Small round actuators turn a robot's hands and nod its head. Each needs an upright mount that stands on a flat base. Datum: the actuator's axis; the base lies on the -x side.

- The actuator is 50 mm across. Its flat back has four M3 threads on a 38 mm circle, at 45 degrees to x.
- Its 12 mm bore must stay open for a cable.
- A socket in its back, at x = -19, takes a plug 5 x 4 mm whose lead comes along the mount.
- The base has a groove 8.1 mm wide, with its floor at x = -27.5, and holes for M4 screws at y = ±19 from below.
- A loaded hand tips the mount over its foot with 4.5 N m. Peak torque about the axis is 12 N m.
- Three per robot, 60 a year.

Bore and socket both lie on the line to the base, so one 12 mm slot, open at the foot, serves both: the plug goes in through it, and the lead needs no threading.

The groove asks for 8 mm of thickness. The mount is milled from 6061-T6, round at the top to match the actuator, with straight flanks down to a foot 48 mm wide. Four 3.4 mm holes take M3 screws from behind. The slot leaves two feet 18 mm wide, each with an M4 thread 11 mm deep in its end.

Tipping is the harder load. On 36 x 8 mm of foot, 4.5 N m makes about 12 MPa. The screws work on only 4 mm of lever, so together they hold 4,500 / 4 = 1,125 N, about 560 N each. The 12 N m about the axis add 12 / 0.038 = 316 N, which M4 also bears.

The model, in build123d:

```python
"""Flat mount."""

import math
from types import SimpleNamespace
from build123d import *

def polar(radius, angle):
    return radius * math.cos(math.radians(angle)), radius * math.sin(math.radians(angle))


def circle_of(pcd, count, start=0):
    return [polar(pcd / 2, start + 360 * k / count) for k in range(count)]


PITCH = {2: 0.4, 2.5: 0.45, 3: 0.5, 4: 0.7, 5: 0.8, 6: 1.0, 8: 1.25, 10: 1.5}
CLEAR = {2: 2.4, 2.5: 2.9, 3: 3.4, 4: 4.5, 5: 5.5, 6: 6.6, 8: 9, 10: 11}
BEARINGS = {(15, 24, 5): (6802, 2.1, 7, (26, 1.1)), (20, 32, 7): (6804, 4, 18, (35, 1.5)), (25, 37, 7): (6805, 4.3, 22, (40, 1.5)), (30, 42, 7): (6806, 4.5, 26, (45, 1.5)),
            (40, 52, 7): (6808, 4.9, 33, (55, 1.5)), (50, 65, 7): (6810, 6.1, 52, (68, 1.5)), (15, 28, 7): (6902, 4.3, 16, (30.5, 1.5))}
HARNESS_D = 8
STOP_LEAD_D = 4
STOP_LEAD_AT = -4
CARTRIDGE_TABLE = dict(
    size=(14, 20, 25, 32, 40, 50),
    ratio=(100, 160, 160, 160, 160, 160),
    cup=("flat", "flat", "flat", "flat", "full-length", "flat"),
    mean_limit=(7.7, 34, 75, 151, 451, 590),  # the reducer's, in N m
    rated=(7.5, 34, 60, 90, 396, 516),  # N m all day at the joint's low speed: the lesser of the reducer's mean torque limit and motor x ratio x 0.75
    peak=(19, 64, 123, 250, 647, 823),  # the lesser of the reducer's repeated peak and the motor's
    reducer_grams=(330, 630, 1150, 2100, 3900, 6000),
    od=(60, 74, 90, 112, 126, 157),  # the reducer's flange
    rim_t=(6, 7, 9, 10, 12, 14),
    seat=(19, 24, 30, 34, 54, 48),  # output face to the back of that flange
    length=(25, 30, 37, 43, 66, 62),
    nose_d=(46, 59, 71, 92, 104, 131),
    pilot_d=(41, 52, 62, 78, 88, 118),
    pcd=(53, 66, 80, 101, 114, 143),
    count=(6, 6, 8, 8, 12, 12),
    screw=(3, 3, 4, 5, 5, 6),
    screw_length=(16, 20, 25, 25, 30, 35),
    out_d=(40, 50, 62, 80, 92, 116),
    out_pcd=(30, 40, 48, 62, 72, 90),
    out_screw=(3, 4, 5, 6, 8, 10),
    spigot_d=(16, 20, 24, 32, 44, 56),
    dowel=(0, 0, 0, 0, 8, 10),  # one clocks the plate on ankle, knee and hip; the six screws carry the torque by friction
    body_d=(46, 58, 70, 86, 100, 128),  # the motor housing
    collar_t=(3, 4, 5, 6, 8, 8),
    motor_d=(40, 50, 60, 70, 85, 115),  # the frameless motor
    stack=(8, 14, 10, 10, 32, 25),
    overhang=(3.6, 4, 4.5, 5, 5.5, 6.5),
    motor_rim=(1.5, 1.6, 1.8, 2, 2.2, 2.8),
    stator_bore=(25.5, 35, 43, 51, 63, 87),
    air_gap=(0.4, 0.6, 0.6, 0.6, 0.6, 0.6),
    rotor_bore=(17, 26, 33, 40, 51, 72),
    slots=(12, 18, 18, 18, 18, 24),
    motor_torque=(0.1, 0.42, 0.5, 0.75, 3.3, 4.3),
    stator_grams=(60, 112, 138, 193, 610, 919),
    rotor_grams=(22, 49, 54, 72, 265, 367),
    lead_d=(2.5, 3, 3, 4, 5, 6),  # the motor's leads, and the hole for them and their sleeve
    lead_hole=(3.3, 4.2, 4.2, 5.5, 6.6, 7.5),
    shaft_bore=(10, 14, 18, 22, 30, 38),  # the rotor shaft
    shaft_flange_d=(30, 41, 50, 60, 73, 95),
    shaft_flange_t=(2.5, 3, 3, 4, 5, 5),
    shaft_pcd=(24, 34, 42, 51, 63, 85),
    shaft_screw=(2, 2.5, 3, 3, 4, 4),
    shaft_screw_length=(6, 8, 8, 8, 12, 12),
    tail_d=(14, 19, 24, 29, 38, 48),
    nut_t=(2.5, 2.5, 2.5, 2.5, 4, 4),  # the nut on its tail
    nut_pitch=(0.5, 0.5, 0.5, 0.75, 0.75, 0.75),
    bearing=((15, 24, 5), (20, 32, 7), (25, 37, 7), (30, 42, 7), (40, 52, 7), (50, 65, 7)),
    tube_d=(9, 13, 16, 20, 28, 36),  # the wire tube
    tube_wall=(1, 1.5, 1.5, 1.5, 2, 2),
    bush_d=(11, 15, 19, 23, 32, 40),  # the bush that centres it in the shaft's tail
    tube_plug=((5, 4, 5), (8, 4, 6), (10, 4, 6), (14, 7, 9), (), ()),  # the latched plug that passes through it: width, height, and how deep it engages
    outlet_amps=(3, 10, 10, 35, 0, 0),
    tube_leads=(((0, 3),), ((0, 4),), ((0, 5),), ((3, HARNESS_D), (STOP_LEAD_AT, STOP_LEAD_D)), (), ()),  # x and diameter of each lead in the tube
    brake_t=(10, 12, 13, 15, 18, 23),
    brake_torque=(0.2, 0.5, 1, 2, 6, 10),
    brake_grams=(60, 130, 200, 350, 600, 1200),
    brake_screw_length=(12, 16, 16, 16, 20, 25),
    seal_lip=(0.8, 0.8, 1.4, 1.4, 1.6, 1.6),  # the lip of the tube's seal is so much wider than the bore
    drive_t=(14.5, 14.5, 14.5, 23.5, 18.5, 18.5),
    drive_amps=(5, 15, 15, 15, 30, 45),
    drive_grams=(20, 30, 45, 60, 140, 220),
    cover_pcd=(35, 44, 53, 62, 76, 104),
    cover_screw=(2, 2.5, 3, 3, 4, 4),
    cover_screw_length=(30, 35, 35, 45, 45, 50),
    plate_t=(8, 10, 12, 12, 12, 15),  # the plate that the cartridge is screwed to
    plate_r=(31, 38, 46, 57, 64, 80),
)
COVER_WALL = 1.5
COVER_END = 2
O_RING = 1.5
O_RING_SQUEEZE = 0.35
ENCODER_T = 1.5
ENCODER_GAP = 0.5
BOARD_T = 1.6
ARM_PLUG = SimpleNamespace(name="Drive plug", w=10, h=8, out=10, port=7, nose=6, amps=10, grams=3)
HARNESS_PLUG = SimpleNamespace(name="Harness plug", w=16, h=15, out=16, port=14, nose=8, amps=35, grams=12)
OUTLET_ANGLE = 60


def cartridge_sizes(column):
    j = SimpleNamespace(**{name: row[column] for name, row in CARTRIDGE_TABLE.items()})
    j.mount = j.seat + j.collar_t
    j.out_t = 2.5 * j.out_screw + 2
    j.flange_d, j.flange_w = BEARINGS[j.bearing][3]
    j.hub_d = j.bearing[0] + 2.6
    j.tube_bore = j.tube_d - 2 * j.tube_wall
    j.input_z = -j.length - 0.5
    j.stack_z = j.input_z - j.shaft_flange_t - j.shaft_screw - 0.5 - j.overhang
    j.bulkhead_z = math.floor(j.stack_z - j.stack - j.overhang - 0.5)
    j.back_z = j.bulkhead_z - j.bearing[2]
    j.race_z = j.back_z - j.flange_w
    j.brake_z = j.back_z - j.brake_t
    j.brake_screw_z = j.back_z + min(2 * j.cover_screw, 6) - j.brake_screw_length
    j.nut_z = j.brake_z - ENCODER_GAP - ENCODER_T
    j.tail_z = j.nut_z - j.nut_t
    j.tube_z = j.tail_z - ENCODER_T
    j.board_z = j.tail_z - 2 * ENCODER_GAP - ENCODER_T - 1
    j.drive_z = j.brake_z - j.drive_t
    j.end_z = j.drive_z - COVER_END
    j.plug = ARM_PLUG if j.size < 32 else HARNESS_PLUG
    j.port = (-j.body_d / 2, 0, j.drive_z + j.plug.port / 2 + 0.7)
    j.ports = [Pos(j.port)] + ([] if j.tube_plug else [Plane((0, 0, j.end_z), (0, 0, 1), (1, 0, 0)).location])
    j.holes = circle_of(j.pcd, j.count, 0 if j.count == 12 else 90 if j.count == 6 else 22.5)
    j.out_holes = circle_of(j.out_pcd, 6, 30)
    j.shaft_holes = circle_of(j.shaft_pcd, 3 if j.size < 40 else 6)
    j.cover_holes, j.brake_holes = circle_of(j.cover_pcd, 3), circle_of(j.cover_pcd, 3, 30)
    j.dowel_at = polar(j.out_pcd / 2, 60)
    j.motor_lead, j.brake_lead = polar(j.cover_pcd / 2, 60), polar(j.cover_pcd / 2, -60)
    j.lap_d, j.groove_d, j.board_r = j.body_d - 2 * COVER_WALL - 0.1, j.body_d - 2 * (COVER_WALL + O_RING - O_RING_SQUEEZE), j.body_d / 2 - 2.5
    if j.tube_plug:
        _, height, nose = j.tube_plug
        j.outlet = Rot(0, 0, OUTLET_ANGLE) * Pos(j.board_r - 3 - nose, 0, j.board_z - BOARD_T - height / 2 - 0.3)  # the socket's mouth
    return j


J14, J20, J25, J32, J40, J50 = map(cartridge_sizes, range(6))
FLAT_D = 50
FLAT_SPIGOT_D = 15
FLAT_BORE = 12
FLAT_HOLES, FLAT_OUT_HOLES = circle_of(38, 4, 45), circle_of(24, 4, 45)
FLAT = SimpleNamespace(size=0, mount=0, plate_t=8, spigot_d=FLAT_SPIGOT_D, out_holes=FLAT_OUT_HOLES, out_screw=3, way_w=FLAT_BORE)
BRACKET_TABLE = dict(
    rise=(34, 43, 53, 62.5),  # from an output to the axis that its bracket carries
    half=(24, 27, 33, 39),  # the radius of the bracket's flange
    flange_t=(8, 8, 10, 11),
    flange_screw_length=(10, 14, 16, 20),
    arch=(0, 7, 8, 9),  # the cable leaves through this height of the upright
    slit=(0, 5, 6, 7),  # it is laid in through this slit in the flange, so that no plug has to pass; water drains there too
    foot=(27.5, 34.5, 42.5, 0),  # a plate that stands in a groove: axis to foot
    edge_at=(19, 22, 27, 0),  # the two screws in its foot
    edge_screw=(4, 4, 5, 0),
    link_edge_length=(16, 16, 20, 0),
    link_t=(0, 8, 10, 12),
    link_half=(0, 27, 33, 38),
    link_screw_length=(0, 12, 16, 20),
    way=((), (21, 31, 8), (42, 140, 12), (50, 140, 12)),  # the link's cable slot: from, to, width
    cheek_start=(0, 0, (44, 0), (10, 34)),  # along the link: where its cheeks begin, and how far their noses run to clear the drive
    cheek_screws=(0, 0, (52, 110, 150, 196), (22, 61, 100, 160, 202)),
    cheek_end_screws=(0, 0, (-16, 16), (-22, 24)),  # in the plate's edges, from its axis
    cheek_screw=(0, 0, (4, 10), (5, 12)),
)
for column, drive in enumerate((FLAT, J14, J20, J25)):
    vars(drive).update({name: row[column] for name, row in BRACKET_TABLE.items()})
    drive.face = drive.mount + drive.plate_t / 2  # from the middle of a plate to its drive's output
DOWN = (Align.CENTER, Align.CENTER, Align.MAX)
CUT = Mode.SUBTRACT
X = Vector(1, 0, 0)


def facing(origin, way):
    """A place on a face; way points out of the material."""
    return Plane(origin=origin, z_dir=way).location


def on_top(spots, z):
    return [Pos(x, y, z) for x, y in spots]


def drill(places, d, depth):
    with Locations(*places):
        Cylinder(d / 2, depth, align=DOWN, mode=CUT)


def tap(places, m, depth):
    """Blind threads, with the core hole three pitches deeper."""
    drill(places, m, depth)
    drill(places, m - PITCH[m], depth + 3 * PITCH[m])


def tangents(circles):
    """The straight runs of a band led anticlockwise round (x, y, r); a negative r is a hollow, 0 a corner."""
    runs = []
    for (x0, y0, r0), (x1, y1, r1) in zip(circles, circles[1:] + circles[:1]):
        out = math.degrees(math.atan2(y1 - y0, x1 - x0) - math.acos((r0 - r1) / math.hypot(x1 - x0, y1 - y0)))
        runs.append((Vector(x0, y0) + Vector(polar(r0, out)), Vector(x1, y1) + Vector(polar(r1, out))))
    return runs


def wrapped(circles, plane=Plane.XY, inset=0):
    """The outline of that band, as a sketch."""
    circles = [(x, y, r - inset) for x, y, r in circles]
    runs = tangents(circles)
    with BuildSketch(plane) as sketch:
        with BuildLine():
            for (a, b), (c, _), (_, _, r) in zip(runs, runs[1:] + runs[:1], circles[1:] + circles[:1]):
                Line(a, b)
                if r:
                    TangentArc(b, c, tangent=b - a)
        make_face()
    return sketch.sketch


def slot(a, b, width, plane=Plane.XY):
    return wrapped([(*a, width / 2), (*b, width / 2)], plane)


def flat_mount_outline():
    return wrapped([(0, 0, FLAT_D / 2), (-FLAT.foot, FLAT.half, 0), (-FLAT.foot, -FLAT.half, 0)])


j = FLAT
with BuildPart() as mount:
    extrude(flat_mount_outline(), j.plate_t)
    extrude(slot((1, 0), (-2 * j.foot, 0), j.way_w), j.plate_t, mode=CUT)
    drill(on_top(FLAT_HOLES, j.plate_t), CLEAR[3], j.plate_t)
    tap([facing((-j.foot, side * j.edge_at, j.plate_t / 2), -X) for side in (-1, 1)], j.edge_screw, 2 * j.edge_screw + 3)

result = mount.part
```
